Mud and dust must be kept out of the open end of a handbrake's master cylinder, where a 7 mm rod moves in by up to 28 mm and tilts 1.2°. Forward from the cylinder's mounting face, its nose is 31 mm in diameter and ends at 22 mm, with a groove 28 mm in diameter between 7 and 11 mm. Up to 12 mm from the face the nose stands inside an opening 36 mm wide and 41 mm high. A nut on the rod is 78 mm ahead at rest and comes 28 mm nearer. From 63.5 mm ahead at rest the rod widens to an M8 thread, which moves in with it. The cover may meet glycol brake fluid, has to let air in and out, and should come off by hand; 1,500 a year.

Brake fluid decides the rubber: EPDM, compression moulded in one piece over a core, from which its undercuts are stripped. The sleeve is 30.8 mm inside and ends in a bead of 27.8 mm that snaps into the nose's groove, so it needs no clip. The neck is 6.6 mm and grips the 7 mm rod.

Two folds, 35 mm outside and 20 mm at the root, with walls of 1 to 1.6 mm, take up the movement and the tilt. The sleeve is also 35 mm outside, which leaves 0.5 mm on each side of the opening. As the bead climbs out of its groove, the sleeve grows there by 1.3 mm all round, so the cylinder has to come out of the opening before the boot is pulled off by hand. A 2 mm drain hole underneath, just ahead of the nose, lets the boot breathe and water run out of the sleeve. The folds can hold water up to 7 mm deep; any more spills over their roots to the hole, below the cylinder's mouth.

Two folds don't absorb the full 28 mm. I expect the neck to slide on the rod in the second half of a full stroke, and its wear has to be tested. With the thread starting 63.5 mm ahead, that slide of 14 mm is too long: the plain part ends 12.5 mm ahead of the neck, so the neck runs 1.5 mm onto the M8 thread, which would wear it and let dirt through. I have therefore asked the rod's designer to end the thread 10 mm farther ahead, at 73.5 mm. That gives the neck 22.5 mm to slide on and still leaves 3.7 mm of thread behind the nut. The boot keeps its shape, but it depends on this longer plain part.

CAD program (CadQuery, mm):

```python
"""Boot. z runs along the rod from the cylinder's mounting face into the cylinder, so places ahead of the face are negative; +X is down."""

import cadquery as cq

SPIGOT_D = 31
BOOT_GROOVE_X, BOOT_GROOVE_W, BOOT_GROOVE_D = -11, 4, 28
ROD_D = 7
BOOT_X, BOOT_NECK_D, BOOT_D, BOOT_ROOT_D, BOOT_FOLDS, BOOT_SLEEVE_X = -51, 12.5, 35, 20, (-41.5, -34.5), -25.5
BOOT_WALL, DRAIN_D, DRAIN_X = 1, 2, -23.5


def outline(*corners):
    """A polygon; a third number is that corner's radius."""
    points = [corner[:2] for corner in corners]
    sketch = cq.Sketch().polygon([*points, points[0]])
    for x, y, *radius in corners:
        if radius:
            sketch.reset().vertices(cq.selectors.NearestToPointSelector((x, y, 0))).fillet(radius[0])
    return sketch.reset()


def boot_profile(inside):
    """The boot's outer or inner face, from its neck to its open end, as (radius, place along the rod)."""
    t, end = BOOT_WALL * inside, BOOT_GROOVE_X + BOOT_GROOVE_W - 0.2
    crest, root, (first, second) = BOOT_D / 2 - 1.3 * t, BOOT_ROOT_D / 2 - t, BOOT_FOLDS
    tip, gap, between = 1.5 - t, 0.5 + t, (first + second) / 2
    neck = ROD_D / 2 - 0.2 if inside else BOOT_NECK_D / 2
    folds = [(neck, BOOT_X), (neck, first - 4.5 + t, 0.5), (crest, first - tip, 0.9 * tip), (crest, first + tip, 0.9 * tip),
             (root, between - gap, 0.9 * gap), (root, between + gap, 0.9 * gap), (crest, second - tip, 0.9 * tip), (crest, second + tip, 0.9 * tip),
             (root, second + 4.5 - gap, 0.9 * gap), (root, second + 4.5 + gap, 0.9 * gap)]
    if not inside:
        return [*folds, (crest, BOOT_SLEEVE_X, 1.5), (crest, end)]
    seat, bead = SPIGOT_D / 2 - 0.1, BOOT_GROOVE_D / 2 - 0.1
    return [*folds, (seat, BOOT_SLEEVE_X + 0.5, 0.5), (seat, BOOT_GROOVE_X + 0.2), (bead, BOOT_GROOVE_X + 0.2), (bead, end - 1), (bead + 1, end)]


boot = (
    cq.Workplane("XZ")
    .placeSketch(outline(*boot_profile(False), *reversed(boot_profile(True))))
    .revolve(360, (0, 0, 0), (0, 1, 0))
)

# drain hole, underneath
drain = cq.Workplane("YZ", origin=(0, 0, DRAIN_X)).circle(DRAIN_D / 2).extrude(BOOT_D)

result = boot.cut(drain)
```
